Steadies a removable railing upright against a fixed post beside it. The upright is a vertical 33.7 mm tube. The post's face, 40 mm wide, is 25 mm from the tube's axis. On the side away from the post a 30 mm rail bar is welded to the tube, and when the railing is lowered into place from above, this bar has to pass down through the part's level. People leaning on the railing push the tube with about 1 kN, parallel to the post's face, either way. The part stays on the post, outdoors, and 160 are needed a year.

A closed ring would hold the tube, but the rail bar could not pass it. So the shape is a fork, open on the side away from the post. Its slot is 35 mm wide: 0.65 mm of play on each side of the tube, and 2.5 mm on each side of the bar as it goes down.

The prongs reach 12 mm past the tube's axis and are 12.5 mm wide at their narrowest. The tube presses on a prong level with its own axis, 25 mm from the post. At the end of the weld the prong is 14.5 mm wide, and 6.35 mm plate sees about 1 kN × 25 mm / 223 mm³ = 112 MPa there, a third of the yield strength of S355. Behind the slot 7.5 mm of plate remains, and the sides taper from 60 mm to the post's 40 mm, so that the weld uses its whole face.

The two outer corners are rounded by 5 mm, since hands and sleeves pass here. It is a flat S355 piece straight from the laser, welded to the post before galvanising.

The part in build123d (millimetres):

```python
"""Railing fork. Welded on a corner post; the origin is the upright's axis, and y points to the post."""

from build123d import *

T6 = 6.35
CORNER_POST = (40, 30, 2.5)
CORNER_POST_Y = 815
RAILING_Y = 775
RAILING_FORK = (60, 35, 12)


def both_sides(half):
    """A line that is symmetric about x = 0, from its right half."""
    return [(-x, y) for x, y in half[::-1]] + list(half)


def round_off(sketch, radius, *corners):
    """Rounds the corners of a sketch that lie at the given points."""
    fillet([sketch.vertices().sort_by_distance((*p, 0))[0] for p in corners], radius)


(w, slot, reach), root = RAILING_FORK, CORNER_POST_Y - CORNER_POST[1] / 2 - RAILING_Y
with BuildPart() as fork:
    with BuildSketch() as outline:
        Polygon(*both_sides([(w / 2, -reach), (w / 2, reach), (CORNER_POST[0] / 2, root)]), align=None)
        round_off(outline, 5, (-w / 2, -reach), (w / 2, -reach))
        with Locations((0, -reach)):
            SlotCenterToCenter(2 * reach, slot, rotation=90, mode=Mode.SUBTRACT)
    extrude(amount=T6)

result = fork.part
```
